A floor robot for schools stands on two driven wheels and one swivelling caster. Design the caster's roller.

It turns on a fixed 3 mm steel pin, 15 mm above the floor, between fork cheeks 15.4 mm apart. The fork's roof is 31.2 mm above the floor. The fork swivels about an upright only 5 mm from the pin, so whenever the robot turns on the spot or reverses, the roller is twisted on the floor.

It carries about 20 N standing, and up to 90 N when a tall load is braked hard. Floors are wood, tile and short carpet with grit and hair, and nobody will oil it. 15,000 a year.

Pin height fixes the diameter at 30 mm, which leaves 1.2 mm under the fork's roof. The width is 15 mm, 0.2 clear of each cheek.

With so short a trail, a flat tread would scrub across its whole width as the fork swings. The tread is therefore a barrel, 1.8 mm lower at its edges, and touches a hard floor only near the middle.

PA6 wears slowly and runs dry on steel. The 3.2 mm bore uses the full width: 90/(3 × 15) = 2 MPa on the pin.

Solid, the roller would shrink unevenly and come out of round. Both sides are hollowed, which leaves a 2.6 mm web, a hub with about 2 mm of wall, and a rim. The mould parts on the crown, so each half draws freely from its own side.

The model, in CadQuery:

```python
"""Caster roller. The z axis runs along the pin, and the origin lies at the roller's middle, 15 mm above the floor in use."""

import math

import cadquery as cq

DRAFT = 1
SIDES = (1, -1)  # the roller's two sides, along z
ROLLER_D = 30
ROLLER_W = 15

r, half = ROLLER_D / 2, ROLLER_W / 2

result = (
    cq.Workplane("XZ")
    .moveTo(r - 1.8, -half)
    .threePointArc((r, 0), (r - 1.8, half))
    .lineTo(1.6, half)
    .lineTo(1.6, -half)
    .close()
    .revolve(360, (0, 0, 0), (0, 1, 0))
)

# ring pockets, narrowing by the draft angle towards their floors
inset = (half - 1.3) * math.tan(math.radians(DRAFT))
for side in SIDES:
    pocket = (
        cq.Workplane("XZ")
        .polyline([
            (3.7, side * half),
            (r - 3.7, side * half),
            (r - 3.7 - inset, side * 1.3),
            (3.7 + inset, side * 1.3),
        ])
        .close()
        .revolve(360, (0, 0, 0), (0, 1, 0))
    )
    result = result.cut(pocket)
```
